- Closes a two-pole mains slide switch from behind and carries its six terminals. 500,000 a year, V-0.
- Datum: centre of its underside, x lengthwise, z towards the panel.
- Housing: hollow 25.8 x 15 mm, with stops at z = 4.8. Its long walls, 1 mm thick, have windows 4 x 2.2 mm at x = ±5.8, sills at z = 0.
- Terminals: 0.7 mm strip, 4.8 mm wide, at x = 0 and ±8.4, y = ±4. Pads bend inward (inside radius 0.9), tops at z = 2.2, ends at y = ±1.3. Tangs fold inward (inside radius 0.7), upper faces at z = -1.5. Each takes 20 N up or down.
- Moving contacts slide along y = ±2 at pad level and mustn't drop between pads.
- Slider: underside at z = 3.3, 3.5 mm long over the centreline, moving ±2.9 mm. Under a 30 N push it may sink 0.3 mm.
- A loose crosswise spring, 3 mm thick, underside at z = 5.1, moves with its axis between x = -10.5 and -4.7; keep it in.
- 3 mm between the poles.

Six terminals pull on this floor and get soldered, so it should be stiff: V-0 PA6 with 30% glass, from a two-plate mould.

It is a tub, 25.7 x 14.9 mm and 4.6 mm high, 0.2 mm short of the housing's stops so that the latches can always snap. Four ramped bosses stand 0.75 mm out and lock on the sills.

The floor is 1.5 mm thick, and collars below add 1.5 mm of guidance. The slots are 4.9 x 0.66 mm: loose in width, but 0.04 mm tight on the strip. Their mouths are rounded to match the terminals' bends.

Lands 0.7 mm high between the pads carry the contacts level.

A lengthwise 0.9 mm rib makes the path between opposite pads 3.3 mm. In the middle it stops 0.25 mm below the slider and bears its push: 30 N on about 3 mm² is 10 MPa. Towards the ends it rises to 0.25 mm below the spring and shuts it in.

CAD program (CadQuery, mm):

```python
"""Base. An open tub. Origin: the middle of the floor's underside."""

import cadquery as cq

HEIGHT = 20.8
DRAFT, ROOT_R = 0.5, 0.25  # of moulded walls
FLANGE_T = 2
SEAT_H = 0.3
LATCH_PITCH = 11.6
SILL_DEPTH = 9.7
BASE_L, BASE_W, BASE_H, BASE_WALL, BASE_R = 25.7, 14.9, 4.6, 1.5, 0.5
RIB_T, RIB_GAP, SINK = 0.9, 10.2, 0.25  # the rib parts the poles, and bears the slider when it is pressed down
LAND_L, LAND_W = 3, 1.5  # lands flush with the pads carry the bridges level from one to the next
SLOT_PLAY, SLOT_GRIP = 0.1, 0.04  # a slot is wider than its shank, but thinner
COLLAR_L, COLLAR_W, COLLAR_H = 7, 3.6, 1.5  # steady the terminals under the floor
BOSS_L, BOSS_H, BOSS_OUT, RAMP_W, RAMP_H = 3.2, 1.9, 0.75, 0.5, 0.6
PLATE_T = 1
CARRIER_H = 5.1
PRONG_H = 3
PRONG_GAP = 0.3
LUG_PITCH, ROW_PITCH, LUG_T = 8.4, 8, 0.7
SHANK_W = 4.8
BEND_R = 0.9
TANG_R = 0.7
BRIDGE_PITCH = 4
PANEL_Z = HEIGHT - FLANGE_T
BASE_Z = PANEL_Z - SILL_DEPTH
FLOOR_Z = BASE_Z + BASE_WALL
SLIDER_Z = PANEL_Z - SEAT_H
PRONG_DEPTH = PLATE_T + PRONG_GAP
DETENT_Z = SLIDER_Z - PRONG_DEPTH - PRONG_H / 2


def rounded_rect(length, width):
    """A rectangle with corners of BASE_R."""
    return cq.Sketch().rect(length, width).vertices().fillet(BASE_R)


floor = cq.Plane.XY((0, 0, BASE_WALL))
base = (
    cq.Workplane("XY")
    .placeSketch(rounded_rect(BASE_L, BASE_W))
    .extrude(BASE_H, taper=DRAFT)
    .faces(">Z")
    .edges()
    .fillet(ROOT_R)  # rim
)
chamber = (  # contact chamber
    cq.Workplane(floor)
    .placeSketch(rounded_rect(BASE_L - 2 * BASE_WALL, BASE_W - 2 * BASE_WALL))
    .extrude(BASE_H, taper=-DRAFT)
)
base = base.cut(chamber)

rib_l = BASE_L - BASE_WALL / 2
rib = (  # low where the slider's boss passes
    cq.Workplane(floor)
    .rect(rib_l, RIB_T)
    .extrude(SLIDER_Z - PLATE_T - CARRIER_H - SINK - FLOOR_Z, taper=DRAFT)
)
rib_ends = (  # high at the ends, where it shuts the detent spring in
    cq.Workplane(floor)
    .rarray((rib_l + RIB_GAP) / 2, 1, 2, 1)
    .rect((rib_l - RIB_GAP) / 2, RIB_T)
    .extrude(DETENT_Z - PRONG_H / 2 - SINK - FLOOR_Z, taper=DRAFT)
)
base = base.union(rib).union(rib_ends)
base = base.faces("+Z").faces("<Z").edges().fillet(ROOT_R)
lands = (  # lands
    cq.Workplane(floor)
    .rarray(LUG_PITCH, BRIDGE_PITCH, 2, 2)
    .rect(LAND_L, LAND_W)
    .extrude(LUG_T)
    .edges(">Z and |Y")
    .fillet(ROOT_R)
)
base = base.union(lands)

collars = (  # collars
    cq.Workplane("XY")
    .rarray(LUG_PITCH, ROW_PITCH, 3, 2)
    .placeSketch(rounded_rect(COLLAR_L, COLLAR_W))
    .extrude(-COLLAR_H, taper=DRAFT)
)
base = base.union(collars)
inner_x, inner_y = (BASE_L - BASE_WALL) / 2, (BASE_W - BASE_WALL) / 2
underside = base.faces("-Z").faces(">Z")
base = underside.edges(
    cq.selectors.BoxSelector((-inner_x, -inner_y, -0.1), (inner_x, inner_y, 0.1))
).fillet(ROOT_R)
slots = (  # terminal slots
    cq.Workplane(floor)
    .rarray(LUG_PITCH, ROW_PITCH, 3, 2)
    .rect(SHANK_W + SLOT_PLAY, LUG_T - SLOT_GRIP)
    .extrude(-BASE_WALL - COLLAR_H)
)
base = base.cut(slots)
mouth_y = (ROW_PITCH - LUG_T + SLOT_GRIP) / 2


def is_mouth(edge):
    """Whether an edge lies on the side of a slot that is nearer the rib."""
    return abs(abs(edge.Center().y) - mouth_y) < 0.01


base = base.edges("|X").filter(is_mouth).edges(">Z").fillet(BEND_R)  # seats for the pads' bends
base = base.edges("|X").filter(is_mouth).edges("<Z").fillet(TANG_R)  # and for the tangs'

root, face = (BASE_W - BASE_WALL) / 2, BASE_W / 2 + BOSS_OUT
bosses = (  # latch bosses
    cq.Workplane("YZ")
    .polyline([(root, 0), (face, 0), (face, BOSS_H - RAMP_H), (face - RAMP_W, BOSS_H), (root, BOSS_H)])
    .close()
    .extrude(BOSS_L / 2, both=True)
    .mirror("XZ", union=True)
)
for x in (-LATCH_PITCH / 2, LATCH_PITCH / 2):
    base = base.union(bosses.translate((x, 0, 0)))

result = base
```
